The lower half of a clamp joins a wheelchair's frame tube, 22.2 mm in diameter, to a 19.95 mm crossbar that meets it at right angles and at the same height. Taking x outward from the tube's axis and y along it, the bar ends at x = −16.5 and has an M6 thread from below at −24, and both shift up to 3 mm either way from chair to chair; the button-head screw for that thread stands 4.9 mm high with its washer; a matching cap comes down from above with M6 screws at x = −22 and 18, y = ±15, and must close on tube and bar at once. The bar pushes up with 160 N and fore and aft with 154 N, and twists with 21 N m; a tyre can come within 22 mm below the tube's axis, use is dry, and twenty are needed a year.

Two half bores lie at right angles in this piece, with their axes at one height, so I mill it from a 6061 block and anodise it black. The tube's bore is 22.3 mm. The bar's socket is 20 mm and runs in 20 mm from the inboard end. The parting face lies 0.5 mm below the axes, so the cap pulls down on tube and bar before the halves meet.

The saddle is 44 mm long along the tube. The twist of 21 N m becomes about 720 N near each end, which spreads the load on the chair's thin tube. It reaches 16 mm below the axis and leaves 4.85 mm under the tube, and the crossbar screw's head still clears the tyre.

The four M6 threads go right through the block. The crossbar's screw passes a slot 6.6 mm wide that allows 3 mm each way, so one saddle suits every chair in the range.

The model, in CadQuery:

```python
"""Frame clamp. The saddle."""

import cadquery as cq

CLEAR = {3: 3.4, 4: 4.5, 5: 5.5, 6: 6.6, 8: 8.5}  # clearance holes
BAR_D = 20
TUBE_BORE = 22.3
CLAMP_IN, CLAMP_OUT, CLAMP_L, CLAMP_H, CLAMP_R, CLAMP_GAP = 33, 25, 44, 32, 4, 1
CLAMP_SCREWS = [(x, y) for x in (-22, 18) for y in (-15, 15)]
SOCKET_DEPTH, BAR_SCREW_AT, CLAMP_SHIFT = 20, -24, 3  # each saddle shifts either way on the bar, for tubes 400 to 412 apart

# The chair's tube lies along y; the crossbar comes in from -x.
tube = cq.Workplane("XZ").circle(TUBE_BORE / 2).extrude(CLAMP_L / 2, both=True)
socket = cq.Workplane("YZ", origin=(-CLAMP_IN, 0, 0)).circle(BAR_D / 2).extrude(SOCKET_DEPTH)

clamp = (
    cq.Workplane("XY", origin=(-CLAMP_IN, 0, -CLAMP_H / 2))
    .box(CLAMP_IN + CLAMP_OUT, CLAMP_L, (CLAMP_H - CLAMP_GAP) / 2, centered=(False, True, False))
    .faces("<Z")
    .edges("|Y")
    .fillet(CLAMP_R)
    .cut(tube)
    .cut(socket)
)

clamp = (
    clamp.copyWorkplane(cq.Workplane("XY"))
    .pushPoints(CLAMP_SCREWS)
    .circle(6 / 2)  # M6
    .cutBlind(-CLAMP_H)
    .moveTo(BAR_SCREW_AT, 0)
    .slot2D(2 * CLAMP_SHIFT + CLEAR[6], CLEAR[6])
    .cutBlind(-CLAMP_H)
)

result = clamp
```
